- Closes the back of a fly reel, carries the spindle's rear bush and houses the click check.
- Datum: spool axis and the frame's seat face; y points to the rod.
- Frame: recess 72.4 mm (H8), 2.5 mm deep; bore inside it 63.4 mm; M2 threads on a 67 mm circle at 0, 90, 180 and 270°.
- Spool: its rim turns 2.5 mm inside the seat; within 59.2 mm diameter its face lies 3.6 mm inside.
- Bush: 12 mm, needs 4 mm of bore; about 70 N radially.
- Check posts, with 3 mm tails: pawl at (0, 18.7), springs at (±18, 15.5). Their seats lie 2 mm outside the seat face. They stand up to 5.15 mm high.
- Two 2 mm stop pins at (±6, 15.0).
- The spring's toe needs a round wall of 29.6 mm radius, up to 3.3 mm above the posts' seats.
- Must drain, stay light and be blue without flaking. 1,500 a year.

The check needs more depth than a flat plate leaves behind the spool. So the middle is a raised panel, with its floor 2 mm outside the seat. That gives 5.6 mm to the spool's face, and the tallest post, at 5.15 mm, clears it by 0.45 mm.

The plate is turned from 6061-T6 bar, so that rim and bush bore can be cut in one chucking, then drilled and anodised blue with the fits masked. Its 72.25 mm rim (h8) centres it in the frame.

A wall, 62.6 mm outside and 59.2 mm inside, rises 4 mm from the floor and backs the spring's toe. It stops 0.5 mm short of the spool's rim. The floor is 2 mm thick, with countersinks behind for the posts' tails. A 17 mm boss adds 2 mm, for the bush's 4 mm of bore.

Thirty-four 4.7 mm holes drain and lighten the plate. None are drilled between 25° and 155°, where some would cut into the posts' seats.

The part in CadQuery (millimetres):

```python
"""Rear plate."""

from math import cos, radians, sin, sqrt
import cadquery as cq

PLATE_PLAY = 0.15
LEAD_IN = 0.3
EDGE = 0.2
RECESS_D = 72.4
SCREW_CIRCLE, SCREW_HOLE, SCREW_RECESS_D = 67, 2.2, 4.7
PLATE_D, PLATE_T, PORT_D = RECESS_D - PLATE_PLAY, 2, 4.7
PLATE_RINGS = ((13.1, 12), (19.8, 18), (26.5, 24))  # radius, number of holes
BUSH_D = 12
BOSS_D = 17
REAR_BOSS_H = 2
WALL_D, WALL_H, HOLLOW_D, PANEL_D, PANEL_H = 62.6, 2, 59.2, 62.2, 2  # the rear plate's wall and raised panel house the check
CHECK_SECTOR = (25, 155)  # degrees; no perforations here, behind the check
PAWL_AT = (0, 18.7)
PAWL_BASE, HEEL_X, HEEL_R = 2.7, 5.5, 1  # the pawl's round heels, which come down on the stop pins
STOP_D = 2
STOP_X = 6
PAWL_SWING = 35
POST_RIVET_D = 3
POST_RIVET_HEAD_D = 4.4
POST_AT = (-18, 15.5)
_swing = radians(PAWL_SWING)
_heel = cq.Vector(
    PAWL_AT[0] + HEEL_X * cos(_swing) + (PAWL_BASE - HEEL_R) * sin(_swing),
    PAWL_AT[1] - HEEL_X * sin(_swing) + (PAWL_BASE - HEEL_R) * cos(_swing),
)
STOP_Y = _heel.y - sqrt((HEEL_R + STOP_D / 2) ** 2 - (STOP_X - _heel.x) ** 2)
STOPS = [(s * STOP_X, STOP_Y) for s in (-1, 1)]
SPRING_POSTS = [(s * POST_AT[0], POST_AT[1]) for s in (1, -1)]


def ports(rings, solid=(0, 0)):
    """Centres of the perforations, but for those in the solid sector."""
    spots = [(r, 360 * k / n) for r, n in rings for k in range(n)]
    return [(r * cos(radians(a)), r * sin(radians(a))) for r, a in spots if not solid[0] < a < solid[1]]


def rear_plate_blank():
    panel_z = -PLATE_T - PANEL_H
    boss_z = panel_z - REAR_BOSS_H
    profile = [
        (BUSH_D / 2 + EDGE, boss_z),
        (BOSS_D / 2, boss_z),
        (BOSS_D / 2, panel_z),
        (PANEL_D / 2 - PANEL_H, panel_z),
        (PANEL_D / 2, -PLATE_T),
        (PLATE_D / 2 - EDGE, -PLATE_T),
        (PLATE_D / 2, -PLATE_T + EDGE),
        (PLATE_D / 2, -LEAD_IN),
        (PLATE_D / 2 - LEAD_IN, 0),
        (WALL_D / 2, 0),
        (WALL_D / 2, WALL_H),
        (HOLLOW_D / 2, WALL_H),
        (HOLLOW_D / 2, -PLATE_T),
        (BUSH_D / 2, -PLATE_T),
        (BUSH_D / 2, boss_z + EDGE),
    ]
    return cq.Workplane("XZ").polyline(profile).close().revolve(360, (0, 0, 0), (0, 1, 0))


# workplanes facing down, with y reversed
plate_back = cq.Workplane(cq.Plane((0, 0, -PLATE_T), (1, 0, 0), (0, 0, -1)))
panel_back = cq.Workplane(cq.Plane((0, 0, -PLATE_T - PANEL_H), (1, 0, 0), (0, 0, -1)))

plate = (
    rear_plate_blank()
    .copyWorkplane(cq.Workplane("XY", origin=(0, 0, WALL_H)))
    .pushPoints(ports(PLATE_RINGS, CHECK_SECTOR))
    .hole(PORT_D)
    .pushPoints(STOPS)
    .hole(STOP_D)
    .copyWorkplane(plate_back)
    .polarArray(SCREW_CIRCLE / 2, 0, 360, 4)
    .cskHole(SCREW_HOLE, SCREW_RECESS_D, 90, PLATE_T)
    .copyWorkplane(panel_back)
    .pushPoints([(x, -y) for x, y in (PAWL_AT, *SPRING_POSTS)])
    .cskHole(POST_RIVET_D, POST_RIVET_HEAD_D, 90, PLATE_T)
)

result = plate
```
